A teaching robot picks up small workpieces with a suction cup. This part joins the cup to the tool adapter and brings it vacuum.

Datum: the adapter's front face, z outward on the tool axis. From it stands a round stub, 15.97 mm across (0.03 under a 16 mm bore, to slip) and 9 mm long, with a flat 7 mm from the axis on the -x side, starting at z = 1. The cup comes on an M5 stem with 4 mm of thread and belongs on the axis, pointing outward. A push-in union with an M6 thread, 6 mm long, and a 9 mm hexagon brings the air from the +x side; it seals with a flat gasket. Vacuum is 0.6 bar below atmosphere, and the cup pulls up to 12 N. Students swap the holder with one hex key, and it must return to the same angle. 200 a year.

The forces are tiny, so tightness and quick changing decide the shape. It is a 6061-T6 disc turned from bar, 48 mm across and 19 mm long.

A 16 mm bore, 9.5 mm deep, slips over the stub. One M4 set screw at z = 5 presses on the stub's flat, which holds the part and gives it the same angle every time.

The air way is two drillings that meet on the axis: the cup's M5 hole from the front, and a 2.5 mm hole from the side at z = 13.5. The cup's hole ends 2 mm before the stub's bore, so no air leaks in there and no seal is needed on the stub.

The union's gasket cannot seal on a round, so a flat is milled 22.5 mm from the axis. It is nearly 17 mm wide, ample for the 9 mm hexagon. Its thread is 7 mm deep for the union's 6.

The part in CadQuery (millimetres):

```python
"""Cup holder."""

import cadquery as cq

LEAD = 0.5  # lead-in chamfer
PITCH = {3: 0.5, 4: 0.7, 5: 0.8, 6: 1, 8: 1.25, 9: 0.75, 10: 1.5, 16: 2}


def tap(mouth, d, depth):
    """Cutter for a blind tapped hole: the thread, and the core drilled three pitches deeper."""
    core = mouth.circle((d - PITCH[d]) / 2).extrude(-(depth + 3 * PITCH[d]))
    return mouth.circle(d / 2).extrude(-depth).union(core)


STUB_D = 16
STUB_L = 9
HOLDER_D, HOLDER_L, HOLDER_SCREW = 48, 19, 5
PORT_Z, PORT_FLAT = 13.5, 22.5  # the union's gasket seats on a flat

HOLDER_CUP = tap(cq.Workplane("XY", origin=(0, 0, HOLDER_L)), 5, 5)
HOLDER_CLAMP = (
    cq.Workplane("YZ", origin=(-HOLDER_D / 2, 0, HOLDER_SCREW))
    .circle(4 / 2)
    .extrude((HOLDER_D - STUB_D) / 2 + 0.5)
)
port = cq.Workplane("YZ", origin=(PORT_FLAT, 0, PORT_Z))
HOLDER_PORT = tap(port, 6, 7).union(port.circle(2.5 / 2).extrude(-PORT_FLAT))

flat = cq.Workplane("XY", origin=(PORT_FLAT, 0, 0)).box(5, 30, HOLDER_L, centered=(False, True, False))

result = (
    cq.Workplane("XY")
    .circle(HOLDER_D / 2)
    .extrude(HOLDER_L)
    .edges("%CIRCLE")
    .chamfer(1)
    .faces("<Z")
    .workplane(origin=(0, 0, 0))
    .hole(STUB_D, STUB_L + 0.5)
    .faces("<Z")
    .edges(cq.selectors.RadiusNthSelector(0))
    .chamfer(LEAD)
    .cut(flat)
    .cut(HOLDER_CUP)
    .cut(HOLDER_CLAMP)
    .cut(HOLDER_PORT)
)
```
